A servo motor stands upright on the robot's turning axis and drives a reducer below it. Your part joins the motor to the turret and closes the grease room.

Heights are from the turret's downward-facing seat.
- Below the seat is a 190 mm bore, with the reducer's end at −22 mm. Above it is a 161 mm hole, 22 mm high.
- Threads in the seat: four M6 at 88 mm radius, at 45, 135, 225 and 325°.
- The reducer's spur gears sweep 140 mm, up to +8 mm.
- Motor face at +30 mm: 110 mm pilot, 6 mm long; four M8 on 145 mm, at 0, 90, 180 and 270°.
- The motor's 40 mm gear runs in an oil seal, 40 × 55 × 8.
- Grease comes down at 91 mm radius, 201°.

The motor weighs 9 kg and reacts 23 N m at peak. Air must escape while greasing. 1,500 a year.

The part must centre the motor's gear on the reducer, so every fit is turned about one axis. It is a hat: a collar of 190 mm, 13 mm thick, fills the turret's bore, and a 160 mm crown rises through the hole to the motor.

Inside, a 148 mm room clears the spur gears by 4 mm all round and 2 mm above. The 20 mm top holds the 110 mm pilot, the seal's 55 mm seat and M8 threads 15 mm deep that stay blind, so grease cannot creep up them.

A 4 mm hole in the collar lets grease in. Liquid gasket, kept clear of this hole, seals the collar to the turret's seat. The M6 vent is in the top, so the room fills over the gears before grease shows.

Ductile iron is sand cast with one core, which saves cutting the room from solid. It is then turned all over and its pilot ground.

The part in CadQuery (millimetres):

```python
"""S motor flange. Its z = 0 is the collar's lower face, 13 mm below the turret's seat."""

import math
import cadquery as cq


def polar(radius, angle):
    return radius * math.cos(math.radians(angle)), radius * math.sin(math.radians(angle))


def ring(circle, count, first=0):
    return [polar(circle / 2, first + k * 360 / count) for k in range(count)]


SLIDE_FIT = 0.02
PITCH = {8: 1.25}
CLEAR = {6: 6.6}
MOTOR_PILOT, MOTOR_CIRCLE, MOTOR_SCREWS = 110, 145, 4
REDUCER_SPIGOT = 190
REDUCER_LENGTH = 92     # overall, from the carrier's face to the back of the spur gears
REDUCER_ROOM = 148      # the bore round them
END_ROOM = 2
MOTOR_WALL = 20
VENT_R = 70.5
MOTOR_SEAL = (40, 55, 8)
S_CARRIER_Z = 178
S_MOTOR_Z = S_CARRIER_Z + REDUCER_LENGTH + END_ROOM + MOTOR_WALL
S_FLANGE_Z = 262
S_GREASE_AT = (-85, -33)
S_VENT_AT = polar(VENT_R, 225)
S_MOTOR_TURN, S_FLANGE_SCREWS = 45, [polar(88, angle) for angle in (45, 135, 225, 325)]  # uneven, so that the flange fits one way only
S_MOTOR_BOLTS = ring(MOTOR_CIRCLE, MOTOR_SCREWS, 45 + S_MOTOR_TURN)
S_HAT_D, S_COLLAR_T = 160, 13  # the S motor flange is a hat over the reducer's spur gears
EDGE = 1

length = S_COLLAR_T + S_MOTOR_Z - S_FLANGE_Z
collar_r, hat_r = (REDUCER_SPIGOT - SLIDE_FIT) / 2, S_HAT_D / 2
room_r, shaft_r, seal_r, pilot_r = REDUCER_ROOM / 2, 48 / 2, MOTOR_SEAL[1] / 2, MOTOR_PILOT / 2
wall_z = length - MOTOR_WALL
seal_z = wall_z + 4
pilot_z = seal_z + MOTOR_SEAL[2]

# corners (radius, z), with every sharp edge chamfered
outside = [
    (collar_r - EDGE, 0), (collar_r, EDGE),
    (collar_r, S_COLLAR_T - EDGE), (collar_r - EDGE, S_COLLAR_T),
    (hat_r, S_COLLAR_T), (hat_r, length - EDGE), (hat_r - EDGE, length),
]
inside = [
    (room_r + EDGE, 0), (room_r, EDGE), (room_r, wall_z),
    (shaft_r + EDGE, wall_z), (shaft_r, wall_z + EDGE),
    (shaft_r, seal_z - EDGE), (shaft_r + EDGE, seal_z),
    (seal_r, seal_z), (seal_r, pilot_z - EDGE), (seal_r + EDGE, pilot_z),
    (pilot_r, pilot_z), (pilot_r, length - EDGE), (pilot_r + EDGE, length),
]
flange = (
    cq.Workplane("XZ")
    .polyline(outside + inside[::-1])
    .close()
    .revolve(360, (0, 0, 0), (0, 1, 0))
)

# screws and grease
flange = flange.cut(
    cq.Workplane("XY").pushPoints(S_FLANGE_SCREWS).circle(CLEAR[6] / 2).extrude(S_COLLAR_T)
)
flange = flange.cut(cq.Workplane("XY").center(*S_GREASE_AT).circle(4 / 2).extrude(S_COLLAR_T))

# vent, at the top, so that the grease rises over the spur gears
top = cq.Workplane("XY", origin=(0, 0, length))
flange = flange.cut(top.center(*S_VENT_AT).circle(6 / 2).extrude(-MOTOR_WALL))

# motor bolts: M8 thread, 15 deep, over a deeper core hole with a drill point
thread_r, thread = 8 / 2, 15
core_r, deep = thread_r - PITCH[8] / 2, thread + 2 * PITCH[8]
tapped = (
    cq.Workplane("XZ")
    .polyline([
        (0, 0), (0, -deep - core_r * math.tan(math.radians(20))), (core_r, -deep),
        (core_r, -thread), (thread_r, -thread), (thread_r, 0),
    ])
    .close()
    .revolve(360, (0, 0, 0), (0, 1, 0))
)
for x, y in S_MOTOR_BOLTS:
    flange = flange.cut(tapped.translate((x, y, length)))

result = flange
```
